Lift-truck forks with ISO 2328 class 2A hooks hang on two of these bars, the lower one turned over, 407 mm apart over their hooked edges; 400 bars a year. From the middle, a fork can stand at x = ±200, 275 or 350, held by a 15.8 mm pin that drops 9 mm, and four 50 mm wide uprights join the bars at x = ±85 and ±390. Two lugs, 25 mm thick and welded to the upper bar's back at x = ±320, hang this frame on its tilt shaft, and the lower bar leans back on a beam. Each fork takes 6.7 kN at 540 mm ahead of the bars, a backrest 830 mm wide inside is screwed to the upper bar's ends with two M12 screws each, and a small sensor with two M5 screws, 32 mm apart, sits at the middle of the lower one.

Each fork pulls the upper bar forward with 6.7 kN x 540 / 407 = 8.9 kN. The lugs hold the bar back. With the forks at x = ±200, each pull acts 120 mm inside its lug, and bends the bar with 8.9 kN x 0.12 m = 1.07 kN m. Below the lip it is 117 x 40 mm, and sees about 34 MPa. The beam behind the lower bar adds to that. Each fork's load hangs 628 mm ahead of the tilt shaft, and the beam bears 295 mm below the shaft, so it pushes the lower bar forward with 6.7 kN x 628 / 295 = 14.3 kN per fork, 5.4 kN more than the fork pushes it back. This surplus comes up through the uprights. Even if the inner ones, 235 mm inside the lugs, brought all of it, they would add 5.4 kN x 0.235 m = 1.27 kN m, and the upper bar would see about 75 MPa. S355 of this thickness yields only at 345 MPa, over four times as much.

The standard sets the hooked edge: a lip 16 mm thick and 13 high with a 20° flank. It is milled from S355 flat bar, 130 x 40 mm, sawn to 830.

The notches for the pin are 16.4 mm wide and 10 deep. They stay within the lip's height, so they don't weaken the bar below it.

Both bars are made alike, with the backrest's M12 threads in the ends and the sensor's M5 threads in the front. Each bar leaves some threads unused, but there is one part to make and stock.

CAD program (build123d, mm):

```python
"""Fork bar. ISO 2328 class 2A; the lip's edge lies on z = 0, the front on y = 0."""

import math
from build123d import *

SIDES = (1, -1)  # right, left
UP = (0, 0, 1)
RIGHT = (1, 0, 0)
AFT = (0, -1, 0)
PITCH = {3: 0.5, 4: 0.7, 5: 0.8, 6: 1, 8: 1.25, 10: 1.5, 12: 1.75, 16: 2, 20: 2.5, 24: 3}
CUT = Mode.SUBTRACT


def grid(us, vs):
    return [(u, v) for u in us for v in vs]


FRAME_T = 40
FRAME_HALF = 415
FRAME_Z = 111
FRAME_H = 407
LIP_T = 16
LIP_H = 13
LIP_ANGLE = 20
LIP_SLOPE = math.tan(math.radians(LIP_ANGLE))
FRAME_TOP = FRAME_Z + FRAME_H
BACKREST_BOLT_Z = (403, 440)
PALLET_SWITCH_UP = 25
PALLET_SWITCH_HOLES = grid((-16, 16), (0,))
FORK_BAR_H = 130
NOTCH_X = (-350, -275, -200, 200, 275, 350)
NOTCH = (16.4, 10)


def level(z):
    return Plane.XY.offset(z)


def lengthwise(x):
    """Sketch in (y, z); extrudes toward +x."""
    return Plane.YZ.offset(x)


def at(point, axis=UP, across=None):
    """A place whose z lies along axis and whose x lies along across."""
    across = across or (RIGHT if abs(Vector(axis).Z) > 0.99 else Vector(UP).cross(Vector(axis)))
    return Plane(point, x_dir=across, z_dir=axis).location


def outline(*corners, mode=Mode.ADD):
    """A polygon; a corner (u, v, r) is rounded."""
    points, stops = [Vector(*c[:2]) for c in corners], []
    for k, corner in enumerate(corners):
        p, r = points[k], corner[2] if len(corner) > 2 else 0
        a, b = (points[k - 1] - p).normalized(), (points[(k + 1) % len(points)] - p).normalized()
        half = math.radians(a.get_angle(b)) / 2
        stops.append([p + a * (r / math.tan(half)), p + (a + b).normalized() * (r / math.sin(half) - r), p + b * (r / math.tan(half))] if r else [p])
    edges = []
    for here, after in zip(stops, stops[1:] + stops[:1]):
        edges += [Edge.make_three_point_arc(*here)] if len(here) > 1 else []
        edges += [Edge.make_line(here[-1], after[0])] if (here[-1] - after[0]).length > 1e-6 else []
    face = Face(Wire(edges))
    add(face if face.normal_at().Z > 0 else -face, mode=mode)


def span(u0, u1, v0, v1, r=0, mode=Mode.ADD):
    outline((u0, v0, r), (u1, v0, r), (u1, v1, r), (u0, v1, r), mode=mode)


def block(x0, x1, y0, y1, z0, z1, r=0, mode=Mode.ADD):
    """A box with its upright edges rounded."""
    with BuildSketch(level(z0)) as plan:
        span(x0, x1, y0, y1, r)
    extrude(plan.sketch, z1 - z0, dir=UP, mode=mode)


def boss(d, start, way, length, mode=Mode.ADD):
    with Locations(at(start, way)):
        Cylinder(d / 2, length, align=(Align.CENTER, Align.CENTER, Align.MIN), mode=mode)


def drill(d, start, way, length):
    boss(d, start, way, length, CUT)


def tap(d, start, way, depth):
    """A blind thread, with its core hole two pitches deeper."""
    drill(d, start, way, depth)
    drill(round(d - PITCH[d], 1), start, way, depth + 2 * PITCH[d])


with BuildPart() as bar:
    with BuildSketch(lengthwise(-FRAME_HALF)):
        outline((0, 0), (-LIP_T, 0), (-LIP_T - LIP_SLOPE * LIP_H, -LIP_H), (-FRAME_T, -LIP_H), (-FRAME_T, -FORK_BAR_H), (0, -FORK_BAR_H))
    extrude(amount=2 * FRAME_HALF)
    for x in NOTCH_X:
        block(x - NOTCH[0] / 2, x + NOTCH[0] / 2, -FRAME_T, 0, -NOTCH[1], 0, mode=CUT)
    for s in SIDES:
        for z in BACKREST_BOLT_Z:
            tap(12, (s * FRAME_HALF, -FRAME_T / 2, z - FRAME_TOP), (-s, 0, 0), 24)
    for x, _ in PALLET_SWITCH_HOLES:  # used on the lower bar
        tap(5, (x, 0, -PALLET_SWITCH_UP), AFT, 12)

result = bar.part
```
